A servo motor needs 1,000 shafts a year to carry its armature, tachogenerator and pulley at 3,000 rpm. From the mounting face, the pulley takes 12.7 mm diameter from 3 to 38 mm forward, clear of the flange's pilot, with a 1/8 inch key. Behind the face come a 15 mm bore bearing from 1 to 10 mm, held by a standard 15 mm circlip; a core of 17 mm bore from 23 to 61, with room for a stop 19.3 mm in diameter and 2.3 mm long just ahead of it; a commutator of 15 mm bore from 71 to 90; a 12 mm bore bearing from 103 to 111; a sleeve of 8 mm bore from 117 to 161 with two set screws at 158.75; and an encoder end of 7.5 mm to 187.5, with a 2 x 8 mm key centred at 178.5. Peak torque is 7.06 N m and the belt pulls 150 N at 19 mm forward of the face. Spares lie in store for two years without rusting.

Rust in store decides the material: stainless 420, bought tempered, so that nothing distorts in later hardening. Strength is ample. Peak torque twists the keyed end, taken as a 10.9 mm round, to 28 MPa, and the belt bends its root to 13 MPa.

Diameters fall away on both sides of a 19 mm shoulder, 2 mm long. Core, commutator and rear bearing can then all go on from the rear, and the front bearing from the front. The core is pressed on a knurled 17.06 mm seat up to this shoulder; the commutator's seat is 15.03 mm. The bearing seats are 15.009 and 12.009 mm, ground for a light press fit. The sleeve's seat is 7.97 mm, so the tacho slides on by hand, and a flat takes one of its set screws.

I turn the shaft in stages, mill the flat and keyways, and grind between 60 degree centres left in both ends. The pulley's keyway is 30 mm long and open at the end.

The part in CadQuery (millimetres):

```python
"""Shaft."""

import math
import cadquery as cq

LEAD_IN = 0.5  # chamfer of the encoder end
EDGE = 0.3  # broken edges
PRESS = 0.06  # on a knurled seat's diameter
BUSH_PRESS = 0.03  # on the ground seat of the commutator's steel bush
BEARING_PRESS = 0.009  # on a bearing's ground seat; with h5 below it, that is k5
BOND = 0.05  # off the core's bore, so that the core slides freely up to its knurled seat
FLANGE_T = 11.5
FRONT_BEARING = dict(bore=15, width=9)  # 6002-2Z/C3 on a k5 seat, in an H7 bore
REAR_BEARING = dict(bore=12, width=8)  # 6001-2Z/C3 on a k5 seat, floating in an H7 bore
SHAFT_CLIP = dict(groove=14.3, slot=1.1)  # DIN 471 15 x 1
FRONT_BEARING_Z = -10  # its rear face
FRONT_CLIP_Z = FRONT_BEARING_Z + FRONT_BEARING["width"]
HOUSING_L = 55.5
HOUSING_Z = -FLANGE_T
BELL_Z = HOUSING_Z - HOUSING_L
BELL_DEPTH = 36
REAR_BEARING_Z = BELL_Z - BELL_DEPTH - REAR_BEARING["width"]  # its rear face
CORE = dict(z=-42, bore=17, sheets=76, hub=10, stop=19)
SHEET_T = 0.5
STOP_L = 2  # of the shaft's shoulder, against which the stack is pressed
COMMUTATOR = dict(z=-80.5, length=17, bore=15, end=1)
SLEEVE_Z, SLEEVE_L, SLEEVE_BORE = -117, 44, 8
SLEEVE_COLLAR_L = 4.5
SLEEVE_SCREW_Z = SLEEVE_Z - SLEEVE_L + SLEEVE_COLLAR_L / 2
OUTPUT_D, OUTPUT_L, OUTPUT_CHAMFER = 12.7, 38, 0.8
KEYWAY_W, KEYWAY_DEPTH, KEYWAY_L, KEYWAY_ANGLE = 3.2, 1.8, 30, 25
STUB_D, STUB_Z = 7.5, -187.5
KEY = dict(w=2, length=8, depth=1.2, z=-178.5, angle=125)  # in the encoder end
FLAT_Z, FLAT_R, FLAT_L = SLEEVE_SCREW_Z + 0.5, 3.6, 6  # for the tacho's set screw
SEAT_END_Z, SPACER_D, NECK_D = 1.6, 14, 10
CORE_L = CORE["sheets"] * SHEET_T
SHAFT_STEPS = dict(  # diameter, and the station at which it ends toward the rear
    output=(OUTPUT_D, SEAT_END_Z),
    front_seat=(FRONT_BEARING["bore"] + BEARING_PRESS, FRONT_BEARING_Z),
    abutment=(CORE["bore"], CORE["z"] + CORE_L / 2 + STOP_L),
    stop=(CORE["stop"], CORE["z"] + CORE_L / 2),
    core_seat=(CORE["bore"] + PRESS, CORE["z"] - CORE_L / 2),
    core_lead=(CORE["bore"] - BOND, CORE["z"] - CORE_L / 2 - CORE["hub"]),
    commutator_seat=(COMMUTATOR["bore"] + BUSH_PRESS, COMMUTATOR["z"] - COMMUTATOR["length"] / 2 - COMMUTATOR["end"]),
    spacer=(SPACER_D, REAR_BEARING_Z + REAR_BEARING["width"]),
    rear_seat=(REAR_BEARING["bore"] + BEARING_PRESS, REAR_BEARING_Z - 1),
    neck=(NECK_D, SLEEVE_Z),
    tacho_seat=(SLEEVE_BORE - 0.03, SLEEVE_Z - SLEEVE_L - 0.5),
    stub=(STUB_D, STUB_Z),
)
CENTRE_D = 3  # centre holes in both ends


def polar(r, angle, z=0):
    return (r * math.cos(math.radians(angle)), r * math.sin(math.radians(angle)), z)


def outline(*corners):
    """A half section to revolve about z, from its (diameter, z) corners."""
    return cq.Workplane("XZ").polyline([(d / 2, z) for d, z in corners]).close()


def rims(part, *circles):
    """The circular edges about z at these (diameter, z)."""
    return part.edges("%CIRCLE").filter(lambda e: any(abs(2 * e.radius() - d) < 1e-3 and abs(e.Center().z - z) < 1e-3 for d, z in circles))


def outward(z, angle, r):
    """A workplane on the radius at that angle: its z points away from the shaft, its y along the shaft."""
    return cq.Workplane(cq.Plane(origin=polar(r, angle, z), xDir=polar(1, angle + 90), normal=polar(1, angle)))


starts = [OUTPUT_L] + [z for _, z in SHAFT_STEPS.values()]
steps = [corner for (d, end), start in zip(SHAFT_STEPS.values(), starts) for corner in ((d, start), (d, end))]
shaft = outline(
    (0, OUTPUT_L - CENTRE_D * math.sqrt(3) / 2), (CENTRE_D, OUTPUT_L), *steps, (CENTRE_D, STUB_Z), (0, STUB_Z + CENTRE_D * math.sqrt(3) / 2)
).revolve(360, (0, 0, 0), (0, 1, 0))
shaft = rims(shaft, (OUTPUT_D, OUTPUT_L)).chamfer(OUTPUT_CHAMFER)
shaft = rims(shaft, (STUB_D, STUB_Z)).chamfer(LEAD_IN)
shaft = rims(shaft, (SHAFT_STEPS["front_seat"][0], SEAT_END_Z), *[SHAFT_STEPS[step] for step in ("core_lead", "commutator_seat", "rear_seat")]).chamfer(EDGE)

groove = FRONT_CLIP_Z + SHAFT_CLIP["slot"]
shaft = shaft.cut(
    outline((SHAFT_CLIP["groove"], FRONT_CLIP_Z), (CORE["stop"], FRONT_CLIP_Z), (CORE["stop"], groove), (SHAFT_CLIP["groove"], groove))
    .revolve(360, (0, 0, 0), (0, 1, 0))
)

keyway = outward(OUTPUT_L, KEYWAY_ANGLE, OUTPUT_D / 2 - KEYWAY_DEPTH).slot2D(2 * KEYWAY_L, KEYWAY_W, 90).extrude(KEYWAY_DEPTH)
key_seat = outward(KEY["z"], KEY["angle"], STUB_D / 2 - KEY["depth"]).slot2D(KEY["length"], KEY["w"], 90).extrude(KEYWAY_DEPTH)
flat = outward(FLAT_Z, KEY["angle"], FLAT_R).rect(SLEEVE_BORE, FLAT_L).extrude(KEYWAY_DEPTH)
shaft = shaft.cut(keyway).cut(key_seat).cut(flat)

result = shaft
```
